If a guest spills a drink in a delivery robot's doorway, some runs down inside the front panel toward the electrics. This part must catch it and lead it off. Positions are from the body's upright axis, heights from the floor.

- The water drips from a ledge at radius 196.5 and height 509, over 50° either side of the door's centre.
- The front panel's inside is at radius 203.5, and its upright ribs reach in to about 202.
- A 4 mm plate with its underside at 501 ends at radius 187. It has 4 mm holes at radius 177, at 0° and ±42°.
- A rigid drain tube, 8 mm bore, stands at radius 192.5, 50° to one side, with its top at 480.
- No puddle may stay behind; sugary drinks, wiping only.
- 3,000 a year.

The shape is a curved trough with a fall, a spout and fixings, which is one simple moulding in ABS, drawn up and down.

It is 17 mm wide, from radius 184 to 201, with 2 mm walls. The drip line falls 2.5 mm inside the outer wall, and the inner wall tucks under the plate's edge. The floor slopes 2 degrees across the robot, about 10 mm from end to end, so it drains toward the spout.

The spout is just under 8 mm outside, for the tube to be bonded over it. With 2 mm of water on the floor, its 5 mm bore passes only about 2.5 ml/s. Roughly 8 ml/s takes a spout that runs full or, at worst, 18 mm of water over it, which is the trough's brim. Whether that keeps up is to be tested with a full glass.

Three small bosses stand on ribs inside the curve, under the plate's holes. They take thread-forming screws from above, so no screw pierces the trough.

The part in CadQuery (millimetres):

```python
"""Gutter. It hangs under the drive plate's edge, and its floor falls toward the spigot."""

import math
import cadquery as cq


def polar(r, bearing):
    angle = math.radians(bearing)
    return r * math.sin(angle), -r * math.cos(angle)


THIN_WALL = 2.5
DRAFT, PIN_DRAFT = 0.7, 0.55  # degrees
LEAN, PIN_LEAN = (math.tan(math.radians(angle)) for angle in (DRAFT, PIN_DRAFT))
SMALL_BOSS, SMALL_PILOT = 6, 2.3  # for 2.9 thread-forming screws
FAR = 400  # reach of cuts that go right through
GUTTER_R, GUTTER_WIDE, GUTTER_WALL, GUTTER_HALF, GUTTER_DEEP, GUTTER_FALL = 192.5, 17, 2, 50, 15, 2
GUTTER_BOSS, GUTTER_SCREWS = 8, [polar(177, bearing) for bearing in (-42, 0, 42)]
DRAIN_AT = polar(GUTTER_R, GUTTER_HALF)
DRAIN = (10, 8)
SPIGOT = (5, 14)
DRIVE_PLATE_Z = 501
DRAIN_TOP = round(DRIVE_PLATE_Z - GUTTER_DEEP - DRAIN_AT[0] * math.tan(math.radians(GUTTER_FALL))) - 1


def slot_arc(wide, z):
    inner, outer = GUTTER_R - wide / 2, GUTTER_R + wide / 2
    return (
        cq.Workplane("XY", origin=(0, 0, z))
        .moveTo(*polar(outer, -GUTTER_HALF))
        .threePointArc(polar(outer, 0), polar(outer, GUTTER_HALF))
        .tangentArcPoint(polar(inner, GUTTER_HALF), relative=False)
        .threePointArc(polar(inner, 0), polar(inner, -GUTTER_HALF))
        .tangentArcPoint(polar(outer, -GUTTER_HALF), relative=False)
        .close()
        .val()
    )


def gutter_body(inset):
    wide, deep = GUTTER_WIDE - 2 * inset, 2 * GUTTER_DEEP
    top = slot_arc(wide, DRIVE_PLATE_Z)
    bottom = slot_arc(wide - 2 * deep * math.tan(math.radians(1)), DRIVE_PLATE_Z - deep)
    above_floor = (
        cq.Workplane("XY")
        .box(2 * FAR, 2 * FAR, FAR, centered=(True, True, False))
        .translate((0, 0, inset))
        .rotate((0, 0, 0), (0, 1, 0), GUTTER_FALL)
        .translate((0, 0, DRIVE_PLATE_Z - GUTTER_DEEP))
    )
    return cq.Workplane(obj=cq.Solid.makeLoft([bottom, top], True)).intersect(above_floor)


bore, long = SPIGOT
gutter = gutter_body(0)

for x, y in GUTTER_SCREWS:  # screw bosses, each on a rib
    spot = cq.Plane(origin=(x, y, DRIVE_PLATE_Z), xDir=(x, y, 0), normal=(0, 0, 1))
    boss = cq.Workplane(spot).circle(SMALL_BOSS / 2 + 0.2).extrude(-GUTTER_BOSS, taper=1)
    rib = cq.Workplane(spot).center(8.5 / 2, 0).rect(8.5, THIN_WALL).extrude(-GUTTER_BOSS, taper=1)
    gutter = gutter.union(boss.union(rib))

spigot_end = cq.Vector(*DRAIN_AT, DRAIN_TOP - long)
spigot = cq.Solid.makeCone(DRAIN[1] / 2 - (long + 2) * LEAN, DRAIN[1] / 2, long + 2, spigot_end)
spigot_bore = cq.Solid.makeCone(bore / 2, bore / 2 + 2 * long * PIN_LEAN, 2 * long, spigot_end)
pilots = (
    cq.Workplane("XY", origin=(0, 0, DRIVE_PLATE_Z))
    .pushPoints(GUTTER_SCREWS)
    .circle(SMALL_PILOT / 2)
    .extrude(2 * GUTTER_BOSS, both=True)
)

result = (
    gutter
    .union(cq.Workplane(obj=spigot))
    .cut(cq.Workplane(obj=spigot_bore))
    .cut(gutter_body(GUTTER_WALL))
    .cut(pilots)
)
```
